- One of a pair of links in a toggle clamp. The pair straddles a fixed block at one end, and a middle link in a cylinder's fork at the other.
- Pins: two, 16 m6, with their axes 105 mm apart. They turn in the block and the middle link, so they must sit fast here.
- Room: 18 mm between the block's head and the bed plate on one side. Round the fixed pin, keep within 17 mm of its axis.
- Thrust: 15 kN shared by the pair, always along the link.
- An inductive sensor watches the edge of one link to tell that the clamp is shut.
- 1,600 a year.

Each link carries 7.5 kN of pure thrust, so a flat bar with two holes is right. The sensor would see any metal; I take C45 because it holds a pressed pin well.

At 12 mm thick it leaves 6 mm of the 18 mm gap for running clearance. At 32 mm wide it has 16 × 12 mm of steel beside each hole: 7,500 / 192 = 39 MPa. The pin presses on its hole with the same 39 MPa. Over 105 mm such a bar does not buckle.

The ends are rounded to 15 mm and stay within 16.4 mm of the pin's axis, inside the 17 mm allowed.

Both holes are reamed 0.04 mm under size in one clamping, since a pair with unequal distances would tilt the pins. The outline is milled and the link zinc-plated. All links are alike, so the sensor can watch any of them.

The model, in CadQuery:

```python
"""Side link."""

import cadquery as cq

DOWEL_GRIP = 0.04  # an m6 pin in a hole reamed under size

LINK = 105
LINK_W = 32
PIN_D = 16
PIN_SEAT = PIN_D - DOWEL_GRIP
SIDE_LINK_T = 12

result = (
    cq.Workplane("XY")
    .box(LINK + LINK_W, LINK_W, SIDE_LINK_T)
    .edges("|Z")
    .fillet(LINK_W / 2 - 1)
    .translate((LINK / 2, 0, 0))
    .faces(">Z")
    .workplane(origin=(0, 0, 0))
    .pushPoints([(0, 0), (LINK, 0)])
    .hole(PIN_SEAT)
)
```
